Body of a racing quadcopter, slung on rubber in a frame. Datum: underside, mid-frame; x to tail, z up. Fifty a year, 60 °C storage.

- Frame bars, 8.5 mm, flattened below so that they reach 4 mm under the axis, never touching: axes at x -71.9, z -7.5 and x 69.3, z 20.8. Rear loops, 2 mm cord, at y ±15.6; side cords pull outward near x 0, y ±48. Flight load 10 N.
- Front loop carrier: screws at x -83.9 and -59.9. Frame's stop, 3 x 4.4 mm, enters at x -73.4.
- Propellers sweep beyond y ±26.5.
- Pack 74 x 35 x 24 mm, 10 mm strap, two 3.2 mm leads alongside.
- Boards at z 6: M2 at x -84, -64 and -40.5, y ±10.
- XT60 socket, 15.5 x 8.2 x 16 mm, facing aft at x 93, tilted 11.3 degrees.
- Camera bracket screws: x -115.5, y ±12; 9 mm lens at z 13.5, tilting up 35 degrees.
- Lid tabs, 14 mm long: x -86, -8, 33.
- Video aerial, 3 mm, upright at x -103, y -12. Receiver's aerial, out through the floor at x -21, y 15.5. Buzzer, inside the wall at +y, sounding out at x -58, z 16.
- Four speed controllers, 20 x 12 x 4.4 mm, need cooling air.

A deep open box suits this list: the pack and the boards drop in from above. It is PETG, printed floor down, with 1.6 mm walls and a 2 mm floor. Lugs on the walls have 45 degree undersides, so they need no support.

The rim is 45.6 mm wide, 3.7 mm inside each propeller's sweep. The front bar passes beneath. The rear bar crosses a notch 16 mm wide, with 1.5 mm below it, and lugs inside the tail hold its loops. A headed post on each side tab takes a side cord.

Cross ribs 75 mm apart stop the pack, and a fence with two nibs holds the power leads beside it. The socket drops into a cradle whose back wall takes the push of plugging in, while ribs in its waist take the pull.

Six posts carry the boards. The speed controllers go outside, under the floor, through a 17 x 7 mm hatch. An upright slot in the nose lets the lens tilt.

The model, in build123d:

```python
"""Tub."""

import functools
import math
from build123d import *

BASE = (Align.CENTER, Align.CENTER, Align.MIN)
HANG = (Align.CENTER, Align.CENTER, Align.MAX)
SIDES = (-1, 1)
RING_Z = 40
PITCH = 180
HALF = PITCH / 2
CRANK = 18  # each bar steps inward by this, at 45 degrees
BAR = HALF - CRANK
KEY, KEY_PLAY = (3, 4.4, 8.7), (4, 1.5)  # on the front bar: a stop that keeps the tub off the propellers
SLOPE = math.degrees(math.atan(1 / 5))
DROP = 6.8
TUB = Pos(0, 0, RING_Z - DROP) * Rot(0, SLOPE, 0)
NOSE, TAIL = -126.5, 90.5
TUB_HALF = 22.3
TAIL_HALF = 17.6
TAPER_FROM = 40
NOSE_R, TAIL_R = 10, 2.5
DEPTH = 27
WALL, FLOOR = 1.6, 2
INNER_HALF = TUB_HALF - WALL
BILGE_H = 12  # the walls round into the floor below this height
BILGE = (4, 7, 3.5)  # by so much at the sides, the nose and the tail
INNER_BILGE = (2.8, 5.7, 5)
RIM_H, RIM_OUT = 6, 0.5
MOUTH_W, SILL, MOUTH_R = 29, 5.4, 3
NOTCH_W, NOTCH_Z, NOTCH_R = 16, 15.3, 2.5
TAB_ROOT = (-34.5, 5.5)
TAB_TIP = (-6, 5.5)
TAB_Y = (17, 52)
POST_X, POST_Y, POST_D, POST_NECK, POST_HEAD_D, POST_H = -1.5, 48, 5.5, 5.5, 7.5, 7.5  # on each tab, for its rubber cord
CORD_HOLE = 2.4
LUG_X, LUG_Y, LUG_L, LUG_W, LUG_H = 18.5, 20.5, 14, 7.5, 2.6
WINDOW_W, WINDOW_Z, WINDOW_CORNER = 11, (8, 24.4), 3  # for the camera's lens, in the nose
HATCH_X, HATCH = -28.5, (17, 7)  # the speed controllers go out through the floor here
FINGER_X, FINGER_D = 4, 16  # a finger pushes the pack up here
AERIAL_HOLE = (-21, 15.5)  # the receiver's aerial goes out here
FRONT_BAR = (TUB.inverse() * Pos(-BAR, 0, RING_Z)).position
REAR_BAR = (TUB.inverse() * Pos(BAR, 0, RING_Z)).position
KEY_X = FRONT_BAR.X + FRONT_BAR.Z * math.tan(math.radians(SLOPE))  # where the ring's key enters the floor
LID_HOLE = (-103, -12, 4)  # x, y, diameter
SNAP_X = (-86, -8, 33)
SNAP_L, SNAP_T, SNAP_H, SNAP_CATCH, SNAP_PLAY = 14, 1.6, 6, 0.7, 0.2
GUIDE = (2, 1.8)
LOOP_REACH, EYE_T, EYE_PITCH, EYE_RIM = NOTCH_W / 2, 2.4, 4, 2.4
REAR_LOOP_Y = 15.6
EYE_Z = (18, DEPTH - 0.6)  # of the lugs inside the tail
SADDLE_SCREWS = [(FRONT_BAR.X + s * 12, 0) for s in SIDES]
TAPPING_PILOT = 2.3
TAPPING_CLEAR = 3.3
GLUE_GAP = 0.15
BATTERY_X = 20
BATTERY_Y = 1.2
BATTERY_L = 72
BATTERY_PAD, BATTERY_PAD_X, SUNK = (8, 26, 1), (-10.5, 20, 49), 0.8
STOP_RIB_T, STOP_RIB_Z = 2, {-1: 7.2, 1: SILL}
STOP_RIB_AT = BATTERY_L / 2 + 1.5 + STOP_RIB_T / 2  # packs differ by 2 mm in length
STRAP_W = 10
STRAP_SLOT_Y = (-16.3, 17.7)
DUCT_W, FENCE_T, FENCE_Z, FENCE_X = 3.4, 1.2, 15.6, ((-18, 12.5), (33, 46))  # a fence keeps the power leads from the pack
NIB_X, NIB_L, NIB = (4, 39), 8, 0.7  # they are pressed in past two nibs
STACK_X, STACK_PITCH = -74, 20
STACK_HOLES = [(sx * STACK_PITCH / 2, sy * STACK_PITCH / 2) for sx in SIDES for sy in SIDES]
BOSS_D, BOARD_Z, WEB_Z = 6.4, 6, 5.6
INSERT_D, INSERT_L = 3, 4
INLET_X = 33.5
TAIL_HOLES = [(INLET_X, s * STACK_PITCH / 2) for s in SIDES]
BOARD_HOLES = STACK_HOLES + TAIL_HOLES
XT60_W = 15.5
XT60_H = 8.2
XT60_L = 16
WAIST_AT, WAIST_L, WAIST_DEEP = 11.5, 5, 0.7
INLET_AT = (93, -8.8, 14.4)
INLET = Pos(INLET_AT) * Rot(0, -SLOPE, 0) * Rot(90, 0, 0)
CRADLE_X, CRADLE_L, CRADLE_Y, CRADLE_Z, CRADLE_SLOT = 73.5, 13, -2.2, 14, 4.6
ESC = (20, 12, 4.4)
ESC_Y = 10
TIE_X = (-30, 30.5)
TIE_T = 1
TIE_SLOT = (3.5, 1.3)
TIE_Y = ESC_Y + ESC[1] / 2
WALL_Z = 16
AERIAL_D = 3
CORBEL_W, CORBEL_Z = 6.4, (21.5, DEPTH - 1)  # on the left wall, to hold the video aerial
BUZZER_X = -58
SOUND_HOLE = 3
CAMERA_X = -115.5
BRACKET_SCREW_Y = 12


def tub_plan(z, side, nose, tail, corner=TAIL_R, flare=0):
    """The tub's outline at height z, drawn in by so much at the sides, the nose and the tail."""
    half, end, front, back = TUB_HALF - side, TAIL_HALF - side + flare, NOSE + nose, TAIL - tail
    with BuildSketch(Plane.XY.offset(z)) as plan:
        with BuildLine():
            FilletPolyline((TAPER_FROM, -half), (front, -half), (front, half), (TAPER_FROM, half), radius=NOSE_R - side)
            for s in SIDES:
                TangentArc((TAPER_FROM, s * half), (back, s * end), tangent=(1, 0))
            Line((back, -end), (back, end))
        make_face()
        fillet(plan.vertices().group_by(Axis.X)[-1], corner)
    return plan.sketch


def bilge(bottom, wall, inset):
    """Outlines from the floor up to where the walls stand straight."""
    steps = [k / 5 for k in range(6)]
    return [tub_plan(bottom + (BILGE_H - bottom) * t, wall + inset[0] * (1 - t) ** 3, wall + inset[1] * (1 - t) ** 2, wall + inset[2] * (1 - t) ** 3) for t in steps]


def wall_lug(x, side, inner, heights, thickness):
    """It stands out from a side wall as far as inner; its underside slopes at 45 degrees, to print without support"""
    low, high = heights
    with BuildPart() as lug:
        with BuildSketch(Plane.YZ.offset(x)):
            Polygon((side * inner, high), (side * inner, low), (side * TUB_HALF, low + inner - TUB_HALF), (side * TUB_HALF, high), align=None)
        extrude(amount=thickness / 2, both=True)
    return lug.part


def eyes(bar, y):
    """The four pairs of holes for a cross bar's two loops"""
    with BuildPart() as holes:
        with Locations(Pos(bar) * Rot(0, 90, 0)):
            with GridLocations(EYE_PITCH, 2 * y, 2, 2):
                with Locations(*[(0, 0, s * (LOOP_REACH + EYE_T / 2)) for s in SIDES]):
                    Cylinder(CORD_HOLE / 2, EYE_T)
    return holes.part


def tub_room():
    fence = DUCT_W - INNER_HALF
    with BuildPart() as room:
        loft(bilge(FLOOR, WALL, INNER_BILGE))
        extrude(tub_plan(BILGE_H, WALL, WALL, WALL), DEPTH, dir=(0, 0, 1))
        with BuildSketch(Plane.YZ.offset(TAIL + 1)):  # the open tail
            with Locations((0, SILL + DEPTH / 2)):
                RectangleRounded(MOUTH_W, DEPTH, MOUTH_R)
        extrude(amount=-8)
        for s, height in STOP_RIB_Z.items():  # cross ribs that stop the battery
            with Locations((BATTERY_X + s * STOP_RIB_AT, 0)):
                Box(STOP_RIB_T, 2 * TUB_HALF, height, align=BASE, mode=Mode.SUBTRACT)
        for start, end in FENCE_X:  # the power leads' duct
            with Locations((start, fence)):
                Box(end - start, FENCE_T, FENCE_Z, align=Align.MIN, mode=Mode.SUBTRACT)
        for x in NIB_X:
            with BuildSketch(Plane.YZ.offset(x)):
                Polygon((fence, FENCE_Z), (fence - NIB, FENCE_Z - NIB), (fence, FENCE_Z - 2 * NIB), align=None)
            extrude(amount=NIB_L / 2, both=True, mode=Mode.SUBTRACT)
        with Locations((CRADLE_X, CRADLE_Y)):  # block for the battery socket
            Box(CRADLE_L, TUB_HALF, CRADLE_Z, align=(Align.MIN, Align.MAX, Align.MIN), mode=Mode.SUBTRACT)
        for s in SIDES:  # webs that brace the boards' posts to the walls
            with Locations((STACK_X, s * STACK_PITCH / 2)):
                Box(STACK_PITCH, WALL, WEB_Z, align=BASE, mode=Mode.SUBTRACT)
            with Locations((STACK_X + STACK_PITCH / 2, s * (STACK_PITCH / 2 + TUB_HALF) / 2)):
                Box(WALL, TUB_HALF - STACK_PITCH / 2, WEB_Z, align=BASE, mode=Mode.SUBTRACT)
        for side in SIDES:
            for s in SIDES:  # lugs for the rear loops, and the lid's guide ribs
                add(wall_lug(REAR_BAR.X + s * (LOOP_REACH + EYE_T / 2), side, REAR_LOOP_Y - EYE_RIM, EYE_Z, EYE_T), mode=Mode.SUBTRACT)
                add(wall_lug(SNAP_X[0] + s * (SNAP_L / 2 + SNAP_PLAY + GUIDE[0] / 2), side, INNER_HALF - GUIDE[1], (DEPTH - SNAP_H, DEPTH), GUIDE[0]), mode=Mode.SUBTRACT)
        add(wall_lug(LID_HOLE[0], -1, -LID_HOLE[1] - CORBEL_W / 2, CORBEL_Z, CORBEL_W), mode=Mode.SUBTRACT)  # for the video aerial
    return room.part


def inlet_pocket():
    """The XT60 drops in from above: a back wall takes the push, and two ribs in its waist take the pull"""
    with BuildPart() as pocket:
        with BuildSketch(Plane.XZ.offset(XT60_W / 2)):
            Rectangle(2 * (XT60_L + GLUE_GAP), XT60_H + 2 * GLUE_GAP)
            Rectangle(2 * (XT60_L + 6), CRADLE_SLOT)
            with Locations(*[(-WAIST_AT, s * (XT60_H / 2 + GLUE_GAP)) for s in SIDES]):
                Rectangle(WAIST_L - 2 * GLUE_GAP, 2 * WAIST_DEEP, mode=Mode.SUBTRACT)
        extrude(amount=-XT60_W)
    return pocket.part


def tab_post():
    neck, head = POST_D / 2, POST_HEAD_D / 2
    with BuildPart() as post:
        with BuildSketch(Plane.XZ) as profile:
            Polygon((0, 0), (neck, 0), (neck, POST_NECK), (head, POST_NECK + head - neck), (head, POST_H), (0, POST_H), align=None)
            fillet(profile.vertices().group_by(Axis.Y)[-1].sort_by(Axis.X)[-1], 0.8)
        revolve(axis=Axis.Z)
    return post.part


def barb(grow):
    """Section of the lid's snap tab across the tub; grown, it gives the recess in the wall. The wall springs aside, the tab is stiff."""
    face = INNER_HALF - SNAP_PLAY
    tip = INNER_HALF + SNAP_CATCH + grow
    root = 2.9 - grow / 2
    with BuildSketch(Plane.YZ) as section:
        Polygon((face - SNAP_T, 0), (face - SNAP_T, -SNAP_H), (face - 0.2 + grow, -SNAP_H), (tip, -4.1), (tip, face - tip - root), (face, -root), (face, 0), align=None)
        mirror(about=Plane.YZ)
    return section.sketch


@functools.cache
def make_tub():
    with BuildPart() as tub:
        loft(bilge(0, 0, BILGE))
        extrude(tub_plan(BILGE_H, 0, 0, 0), DEPTH - RIM_H - BILGE_H, dir=(0, 0, 1))
        rim = [(DEPTH - RIM_H, 0), (DEPTH - RIM_H + 0.7, -RIM_OUT), (DEPTH - 0.7, -RIM_OUT), (DEPTH, 0.2)]
        loft([tub_plan(z, inset, inset, 0) for z, inset in rim], ruled=True)
        with BuildSketch() as tabs:
            Polygon((TAB_ROOT[0], TAB_Y[0]), (TAB_ROOT[1], TAB_Y[0]), (TAB_TIP[1], TAB_Y[1]), (TAB_TIP[0], TAB_Y[1]), align=None)
            fillet(tabs.vertices().group_by(Axis.Y)[-1], 3)
            mirror(about=Plane.XZ)
        extrude(amount=FLOOR)
        with Locations(*[(POST_X, s * POST_Y) for s in SIDES]):
            add(tab_post())
        with BuildPart() as lugs:  # beside the strap's slots
            with BuildSketch():
                with Locations(*[(LUG_X, s * LUG_Y) for s in SIDES]):
                    SlotOverall(LUG_L, LUG_W)
            extrude(amount=LUG_H)
            fillet(lugs.edges().group_by(Axis.Z)[-1], 1.5)
        add(tub_room(), mode=Mode.SUBTRACT)
        add(INLET * inlet_pocket(), mode=Mode.SUBTRACT)
        with BuildSketch(Plane.XZ):  # the rear bar passes here without touching
            with Locations((REAR_BAR.X, NOTCH_Z + DEPTH / 2)):
                RectangleRounded(NOTCH_W, DEPTH, NOTCH_R)
        extrude(amount=TUB_HALF + 2, both=True, mode=Mode.SUBTRACT)
        add(eyes(REAR_BAR, REAR_LOOP_Y), mode=Mode.SUBTRACT)
        with BuildSketch(Plane.YZ.offset(NOSE - 1)) as window:  # the lens tilts in this slot, whose corners are cut to print
            with Locations((0, sum(WINDOW_Z) / 2)):
                Rectangle(WINDOW_W, WINDOW_Z[1] - WINDOW_Z[0])
            chamfer(window.vertices(), WINDOW_CORNER)
        extrude(amount=WALL + 3, mode=Mode.SUBTRACT)
        for x in SNAP_X:  # recesses for the lid's barbs
            extrude(Pos(x, 0, DEPTH) * barb(SNAP_PLAY), SNAP_L / 2 + SNAP_PLAY, both=True, mode=Mode.SUBTRACT)
        with Locations(*[(STACK_X + x, y, FLOOR) for x, y in BOARD_HOLES]):  # posts for the boards
            Cylinder(BOSS_D / 2, BOARD_Z - FLOOR, align=BASE)
        with Locations(*[(STACK_X + x, y, BOARD_Z) for x, y in BOARD_HOLES]):
            Cylinder(INSERT_D / 2, INSERT_L + 1, align=HANG, mode=Mode.SUBTRACT)
        with Locations(*SADDLE_SCREWS):  # bosses for the saddle's screws
            Cylinder(BOSS_D / 2, WEB_Z, align=BASE)
            Cylinder(TAPPING_PILOT / 2, WEB_Z, align=BASE, mode=Mode.SUBTRACT)
        with Locations((*LID_HOLE[:2], DEPTH)):  # the video aerial's seat
            Cylinder(AERIAL_D / 2 + GLUE_GAP, DEPTH / 2, align=HANG, mode=Mode.SUBTRACT)
        with Locations((BUZZER_X, INNER_HALF, WALL_Z)):  # sound hole
            Cylinder(SOUND_HOLE / 2, 4 * WALL, rotation=(90, 0, 0), mode=Mode.SUBTRACT)
        with BuildSketch(Plane.XY.offset(FLOOR)):  # recesses for the battery's pads and the cable ties
            with Locations(*[(x, BATTERY_Y) for x in BATTERY_PAD_X]):
                Rectangle(BATTERY_PAD[0] + 1, BATTERY_PAD[1] + 1)
            with Locations(*[(x, 0) for x in TIE_X]):
                Rectangle(TIE_SLOT[0], 2 * TIE_Y)
        extrude(amount=-SUNK, mode=Mode.SUBTRACT)
        with BuildSketch(Plane.XY.offset(-1)):  # openings in the floor
            with Locations((HATCH_X, 0)):
                RectangleRounded(*HATCH, 1)
            with Locations((FINGER_X, 0)):
                Circle(FINGER_D / 2)
            with Locations((KEY_X, 0)):
                Rectangle(KEY[0] + KEY_PLAY[0], KEY[1] + KEY_PLAY[1])
            with Locations(*[(x, s * (TIE_Y + TIE_T / 2)) for x in TIE_X for s in SIDES]):
                Rectangle(*TIE_SLOT)
            with Locations(*[(LUG_X, y) for y in STRAP_SLOT_Y]):
                Rectangle(STRAP_W + 1, 1.5)
            with Locations(AERIAL_HOLE):
                Circle(CORD_HOLE / 2)
            with Locations(*[(CAMERA_X, s * BRACKET_SCREW_Y) for s in SIDES]):
                Circle(TAPPING_CLEAR / 2)
        extrude(amount=FLOOR + 3, mode=Mode.SUBTRACT)
    return tub.part


result = make_tub()
```
